- Two scissor arms turn about a 60 mm pin. This part stops the pin from working out sideways or creeping round.
- The pin stands out of the arm's flat face. A straight slot across it, 8.2 wide, starts 0.1 below that face; the slot's floor is 22.3 from the pin's axis.
- The arm has two tapped M10 holes, 45 to either side of the pin's axis and 40 below it.
- The arms' side thrust goes through bush flanges, not through the pin, and the pin's friction in the arm mostly holds it still. Only creep is left to stop.
- It must come off with a spanner when the pin is drawn. Ten a year.

A flat bar in the pin's slot does both jobs: its faces stop the pin from sliding, and its straight edge stops it from turning. I make it from cold-drawn 35 x 8 flat in S355, whose thickness of 7.91 to 8.00 (h11) leaves 0.2 to 0.3 of play in the 8.2 slot. Hot-rolled 8 mm plate can come thicker than 8.2, and then wouldn't go in.

The plate is 130 by 35, centred on the line of the two M10 holes, 40 below the pin's axis. Its upper edge then lies 22.5 from the axis, 0.2 short of the slot's floor, and reaches 7.5 into the pin. That is ample, as no working load comes this way.

The holes are 11 mm at 90 centres, and 14.5 mm of metal remains beyond each. Bolts go in from outside, so a fitter takes out two and slides the plate away. The flat is sawn to 130, drilled, and rounded to 3 mm at the corners. It is painted except where it enters the slot, as paint on both faces would take up most of the play; there it is greased.

CAD program (FreeCAD, mm):

```python
"""Keeper plate."""

import FreeCAD as App
import Part
from FreeCAD import Vector

SIDES = (-1, 1)
KEEPER = (130, 35, 8)
KEEPER_V = -40
KEEPER_PITCH = 90
CLEAR = {3: 3.4, 4: 4.5, 5: 5.5, 6: 6.6, 8: 9, 10: 11, 12: 13.5}


def holes(d, points, depth):
    return [Part.makeCylinder(d / 2, depth + 2, Vector(x, y, -1)) for x, y in points]


KEEPER_BOLTS = [(s * KEEPER_PITCH / 2, KEEPER_V) for s in SIDES]


def make_keeper_plate():
    length, width, thickness = KEEPER
    corner = Vector(-length / 2, KEEPER_V - width / 2, 0)
    keeper = Part.makeBox(length, width, thickness, corner)
    upright = [
        e for e in keeper.Edges
        if e.BoundBox.ZLength > thickness / 2
    ]
    keeper = keeper.makeFillet(3, upright)
    return keeper.cut(holes(CLEAR[10], KEEPER_BOLTS, thickness))


result = make_keeper_plate()
Part.show(result)
```
